Inside a robot's head, one bracket holds the camera, the tilt servo and the face. The datum is the tilt axis at the head's middle.

A neck fork stands outside it, with inner faces 19 to each side. On the left the servo drives the fork: its lug faces are 10 left, with 2.2 mm holes 8.3 forward and 19.3 back, and its 8 mm horn hub runs from 14 to 16.5 left, followed by a wider disc. On the right the fork has a 4 mm bore bearing that starts 18.1 out and needs a pivot screw. The camera is 32 square, with M2 holes on a 28 square centred 2 up; its back, on 1 mm washers, is 15 forward, and a 7 x 3.2 socket 12 up stands 4.2 behind that. The face's jaw plate lies 18.2 below, with 2.2 mm holes 6.5 either side, 12 back. Hold the 3 mm camera lead near the right pivot. The servo stalls at 0.15 N m. We build 1,000 a year.

Everything in the head refers to one axis, so I want one folded piece and not a stack of brackets. It is 1.5 mm 5052-H32, cut by laser.

The upright web is 34 wide, 1 mm more than the camera on each side, and has four clinch nuts for it. A window of 18 x 6 mm passes the socket. Two arms, 14 tall, fold back from notches in the web. The left one lies 14.5 to 16 out, 0.5 short of the horn's disc; it has a 9 mm hole for the hub and two for the standoffs that carry the servo's lugs. The right one, its outer face 15.6 out, takes a clinch standoff for the pivot screw.

The servo sits between the arms, so its screws can only be driven from the right: two 4.2 mm holes there pass heads and driver. Two more holes take the lead's tie. The web's lower edge folds back into a floor with two clinch nuts for the jaw.

Four holes lie too near a bend to be cut to size in the flat. They want 3 mm, two thicknesses, from their edge to the bend, and have 0.9 at the left arm's front standoff, 0.6 at the right arm's front driver hole and 1.4 at the two lower camera nuts, so folding would pull them out of round. So the laser cuts these four as 2.5 mm pilot holes, and they are drilled after folding, before any nut or standoff is pressed in, to 3.6 mm, and to 4.2 mm for the driver. The drill takes at least 0.55 mm off all round, and the pulled edge goes with it. That is 4,000 holes to drill a year. The model shows the finished piece, with all four at their full size; the pilots belong in the flat pattern.

CAD program (build123d, mm):

```python
"""Tilt cradle."""

import math
from build123d import *

T = 1.5
T_COVER = 1.2
NUT_HOLE = 4.2
SMALL_NUT_HOLE = 3.6
TIE_HOLE = 3
TIE_SEAT = 0.8
DEEP_LOOP = (4.5, 4.6)
HEAD_TIE = (12.3, 0)
BEARING_W = 3
BEARING_LIP = 0.6
POST_L = 3  # a clinch standoff in the cradle takes the pivot's shoulder screw
PIVOT_FLOAT = 1
PIVOT_DEPTH = POST_L - T + PIVOT_FLOAT + BEARING_W - BEARING_LIP  # from the cradle to the outside of the leg that holds the bearing
MICRO_LUGS = (8.3, -19.3)
MICRO_PLATE = 3
MICRO_HUB_D = 8
NECK_X = 19
JAW_H = -19.4
LENS_H = 2
CAMERA_Y = -14
CAMERA = 32
CAMERA_PITCH = 28
JAW_SCREW = (6.5, 12)


def outline(*corners):
    """A polygon; a third number rounds that corner."""
    with BuildSketch() as shape:
        Polygon(*[c[:2] for c in corners], align=None)
        for x, y, radius in (c for c in corners if len(c) == 3):
            fillet(shape.vertices().sort_by_distance((x, y, 0))[0], radius)
    return shape.sketch


def symmetric(*half):
    return outline(*half, *[(-c[0], *c[1:]) for c in reversed(half)])


def panel(x0, x1, y0, y1, radius=0):
    return outline(*[(x, y, radius) if radius else (x, y) for x, y in ((x0, y0), (x1, y0), (x1, y1), (x0, y1))])


def pairs(*points):
    return [(s * x, y) for x, y in points for s in (-1, 1)]


def circle_of(pcd, angles=(0, 90, 180, 270)):
    return [(pcd / 2 * math.cos(math.radians(a)), pcd / 2 * math.sin(math.radians(a))) for a in angles]


def holes(diameter, points):
    with Locations(*points):
        Circle(diameter / 2, mode=Mode.SUBTRACT)


def tie_holes(middle, loop, turn):
    """Two holes for a tie's band, one on each side of the leads."""
    holes(TIE_HOLE, [(middle[0] + x, middle[1] + y) for x, y in circle_of(loop[0] + 2 * TIE_SEAT, (turn, turn + 180))])


def fold(plane, start, end, angle, t=T):
    """Bends the sheet that lies on plane, left of the edge from start to end, toward the plane's normal.
    Returns the plane of the new flange: origin across from start, y away from the bend."""
    a, b = (plane.from_local_coords(p) for p in (start, end))
    root = Plane(a, x_dir=a - b, z_dir=plane.z_dir)
    hinge = Axis(a + plane.z_dir * (2 * t if angle > 0 else -t), root.x_dir * math.copysign(1, angle))
    section = Face(Wire.make_polygon([a, b, b + plane.z_dir * t, a + plane.z_dir * t]))
    revolve(section, hinge, abs(angle))
    turn = lambda v: v.rotate(Axis((0, 0, 0), hinge.direction), abs(angle))
    return Plane(hinge.position + turn(a - hinge.position), x_dir=turn(root.x_dir), z_dir=turn(root.z_dir))


def facing_front(y):
    return Plane.XZ.offset(-y)


TILT_DRIVE_X, TILT_PIVOT_X = NECK_X - MICRO_PLATE, PIVOT_DEPTH - NECK_X - T
CAMERA_HOLES = [(x * CAMERA_PITCH / 2, LENS_H + z * CAMERA_PITCH / 2) for x in (-1, 1) for z in (-1, 1)]

web, leg = facing_front(CAMERA_Y + T), 7
right, left, floor, root = TILT_DRIVE_X - 2 * T, TILT_PIVOT_X + 2 * T, JAW_H + T_COVER, CAMERA_Y + 2 * T
wide = CAMERA / 2 + 1
# The finished piece: in the flat, the two lower camera holes and the front lug hole of each arm are 2.5 pilots, drilled to size after folding
with BuildPart() as part:
    with BuildSketch(web):
        add(symmetric((wide, floor + 2 * T), (wide, LENS_H + wide, 1)))
        for x0, x1 in ((right, wide), (-wide, left)):
            add(panel(x0, x1, -leg - T, leg + T), mode=Mode.SUBTRACT)
        add(panel(-9, 9, 9, 15, 1), mode=Mode.SUBTRACT)
        holes(SMALL_NUT_HOLE, CAMERA_HOLES)
    extrude(amount=T)
    fold(web, (right, -leg), (right, leg), -90)
    fold(web, (left, leg), (left, -leg), -90)
    arm, lugs = outline((root, -leg), (23, -leg, 3), (23, leg, 3), (root, leg)), [(-y, 0) for y in MICRO_LUGS]
    with BuildSketch(Plane.YZ.offset(TILT_DRIVE_X - T)):
        add(arm)
        holes(MICRO_HUB_D + 1, [(0, 0)])
        holes(SMALL_NUT_HOLE, lugs)
    with BuildSketch(Plane.YZ.offset(TILT_PIVOT_X)):
        add(arm)
        holes(NUT_HOLE, [(0, 0)])
        holes(4.2, lugs)  # for the driver of the servo's screws
        tie_holes(HEAD_TIE, DEEP_LOOP, 45)
    extrude(amount=T)
    fold(web, (-wide, floor + 2 * T), (wide, floor + 2 * T), -90)
    with BuildSketch(Plane.XY.offset(floor)):
        add(symmetric((wide, root), (wide, JAW_SCREW[1] - 1, 3), (wide - 5, JAW_SCREW[1] + 4, 3)))
        holes(SMALL_NUT_HOLE, pairs(JAW_SCREW))
    extrude(amount=T)

result = part.part
```
